The robot's oil tank sits over its motor, under the hood. You have the bottom and the two long sides; flat end plates and a lid, all 5 mm, close it.

Datum: the middle of the tank's front end, at the top of the motor's stand. The hood's top is 200 above that, the hood's sides are at ±208 at the front and further out behind, and 640 mm of length is free. Two 8 mm rails carry the tank, centred at x = ±170, beside the stand; the bottom may come down to 5 mm above the datum.

We want 40 litres to the brim, two minutes of pump flow. A drain boss with a 29.7 mm spigot goes in the bottom at x = 30, 50 from the front. A hand must get in from the right to clean it and change the strainer, through an opening with a 160 mm cover. That is bolted to a 12 mm thick ring, 160 mm outside and 120 inside, which is welded to the wall round the opening. 25 a year.

Three sides in one piece save two long welds that could leak. So this is a U, laser-cut and folded from 5 mm S235 with 5 mm inside radii. Steel like that welds easily to the ends and lid.

Outside it is 390 wide, 183 high and 600 long. Inside that gives 380 x 178 x 600 mm, or 40.6 litres to the brim. With the 5 mm lid it reaches 193 mm above the datum, so 7 mm stay free under the hood, and 13 mm at each side in front.

The drain's hole is 30 mm. The hand hole in the right wall is 120 mm, with its middle 95 above the tank's underside and 270 from the front. There the cover's 160 mm ring lies wholly on flat wall, between the bend and the lid, and a hand reaches the front end. The outside is coated after welding; the inside stays bare for the oil.

The model, in CadQuery:

```python
"""Tank trough. Its front end lies at y = 690, and its underside on z = 0, which is 5 above the brief's datum."""

import cadquery as cq

TANK_W = 390
TANK_Y = (690, 1290)
TANK_H = 183
TANK_T = 5
BOSS_HOLE = 30
DRAIN_AT = (30, 740)
HAND_HOLE_Y = 960
HAND_HOLE_Z = 95
HAND_HOLE_D = 120


def block(w, z, radius):
    """A block as long as the tank, w wide, from z up to the rim, with its lower long edges rounded."""
    return (
        cq.Workplane("XY", origin=(0, TANK_Y[0], z))
        .box(w, TANK_Y[1] - TANK_Y[0], TANK_H - z, centered=(True, False, False))
        .edges("|Y and <Z")
        .fillet(radius)
    )


trough = block(TANK_W, 0, 2 * TANK_T).cut(block(TANK_W - 2 * TANK_T, TANK_T, TANK_T))

drain = cq.Workplane("XY").center(*DRAIN_AT).circle(BOSS_HOLE / 2).extrude(TANK_T)
hand_hole = (
    cq.Workplane("YZ", origin=(TANK_W / 2, HAND_HOLE_Y, HAND_HOLE_Z))
    .circle(HAND_HOLE_D / 2)
    .extrude(-TANK_T)
)

result = trough.cut(drain).cut(hand_hole)
```
